This pinion turns the steered drive wheel of a factory carrier. It sits on a gearmotor's shaft and drives a large gear on the wheel's fork.

- Gear: 120 teeth, module 2, 20° pressure angle, 16 mm wide, teeth thinned by 0.1 mm. Centre distance 150 mm; ratio 4:1.
- Shaft: 14 mm, pointing down, with a 5 mm parallel key 25 mm long and an M5 thread in its end. It ends 33.5 mm below its shoulder.
- The gear's teeth lie from 17 to 33 mm below that shoulder.
- A disc on the fork comes within 38 mm of the pinion's axis.
- Peak torque 34 N m, in both directions, with frequent reversals.
- Little play, since the vehicle follows a guide line.
- 60 a year.

Ratio and centre distance fix 30 teeth of module 2, 64 mm over the tips, which passes the disc by 6 mm. The teeth are 18 mm wide, so they overlap the gear by 1 mm at each side and height errors cost no contact.

Peak tooth force is 34 / 0.030 = 1.13 kN. With a form factor of 0.36, that is 1,130 / (16 × 2 × 0.36) = 98 MPa at the root. C45 carries this, and induction hardening protects the flanks against wear from the reversals.

A 32 mm hub carries the bore up to the shoulder. The total length of 34 mm is 0.5 mm more than the shaft's, so a washer under the end screw clamps the pinion. The keyway runs right through and can be broached. Teeth thinned by 0.1 mm leave 0.2 mm of play at the pitch circle. Blank turned, teeth hobbed, bore ground after hardening.

The model, in CadQuery:

```python
"""Steering pinion. z = 0 is its lower end, under which the washer lies; the shaft's shoulder is at z = 34."""

from math import acos, cos, degrees, pi, radians, sin, tan
import cadquery as cq

MODULE = 2
PINION_TEETH = 30
BACKLASH = 0.1
PINION_W = 18
PINION_L = 34
PINION_BORE = 14


def polar(r, angle):
    return r * cos(radians(angle)), r * sin(radians(angle))


def teeth(count):
    """An involute spur wheel of 20 degrees, with a tooth on +x."""
    pitch, involute = MODULE * count / 2, lambda a: tan(a) - a
    base, tip, root = pitch * cos(radians(20)), pitch + MODULE, pitch - 1.25 * MODULE
    half = lambda r: degrees((pi * MODULE / 2 - BACKLASH) / (2 * pitch) + involute(radians(20)) - involute(acos(base / max(r, base))))
    foot = max(root, base)
    step = 360 / count
    s = cq.Workplane("XY").moveTo(*polar(root, -half(root)))
    for k in range(count):
        a = step * k
        if base > root:
            s = s.lineTo(*polar(base, a - half(base)))
        s = s.threePointArc(polar(pitch, a - half(pitch)), polar(tip, a - half(tip)))
        s = s.threePointArc(polar(tip, a), polar(tip, a + half(tip)))
        s = s.threePointArc(polar(pitch, a + half(pitch)), polar(foot, a + half(foot)))
        if base > root:
            s = s.lineTo(*polar(root, a + half(root)))
        s = s.threePointArc(polar(root, a + step / 2), polar(root, a + step - half(root)))
    return s.close()


PINION_KEY, KEYWAY_R = 5, PINION_BORE / 2 + 2.3  # DIN 6885

pinion = (
    teeth(PINION_TEETH)
    .extrude(PINION_W)
    .faces(">Z")
    .workplane(origin=(0, 0, PINION_W))
    .circle(32 / 2)
    .extrude(PINION_L - PINION_W)
    .faces(">Z")
    .workplane(origin=(0, 0, PINION_L))
    .hole(PINION_BORE)
)
pinion = pinion.faces(">Z").edges().chamfer(0.5)
pinion = pinion.faces("<Z").edges(cq.selectors.NearestToPointSelector((0, 0, 0))).chamfer(0.5)

keyway = cq.Workplane("XY").box(KEYWAY_R, PINION_KEY, PINION_L, centered=(False, True, False))

result = pinion.cut(keyway)
```
